A cement-filled floor panel needs its upper skin. Measure from the panel's centre and from the plane where this skin meets the pressed shell below.

The shell offers a flat rim, 596.8 mm square outside, and 64 flat crowns on an 8 × 8 grid at 66 mm pitch. Rim and crowns are 1.2 mm steel and are joined to the skin. Cement fills the space between the crowns and touches the skin. A 1.5 mm floor finish is glued on top. Plastic edge strips hang down outside the skin, with their inner faces 597.2 mm apart.

A 25 mm square foot presses with 4,450 N through the finish. As the panel bends, the skin is also squeezed by about 72 N per mm of width. It should not keep a dent. 300,000 a year.

This stays a plain flat blank: 596.8 mm square, flush with the shell's rim, with 2 mm corner radii. That leaves 0.2 mm to the edge strips on each side for the coating.

I choose 1.2 mm S355. Squeezing gives only 72 / 1.2 = 60 MPa, so the foot matters more. It presses at 4,450 / 625 = 7.1 MPa, and the cement beneath has to carry that. The strong, springy skin spreads the load past the foot's edges and resists a lasting dent. Matching the shell's 1.2 mm also gives balanced spot welds at rim and crowns.

The skin has no holes or beads, so the finish gets an even glue bed and the cement can't leak upward. It is blanked from coil and powder coated after welding, with a conductive powder so that static can drain through it.

CAD program (CadQuery, mm):

```python
"""Top sheet."""

import cadquery as cq

GRID = 600
PANEL_W = GRID - 0.4  # over the trims, which are glued on in a sizing frame; leaves a joint to the next panel
SHEET_T = 1.2  # top sheet and pan
TRIM_WALL = 1.2
RIM_GAP = 0.2
SHELL, SHELL_R = PANEL_W - 2 * (TRIM_WALL + RIM_GAP), 2

result = (
    cq.Workplane("XY")
    .rect(SHELL, SHELL)
    .extrude(SHEET_T)
    .edges("|Z")
    .fillet(SHELL_R)
)
```
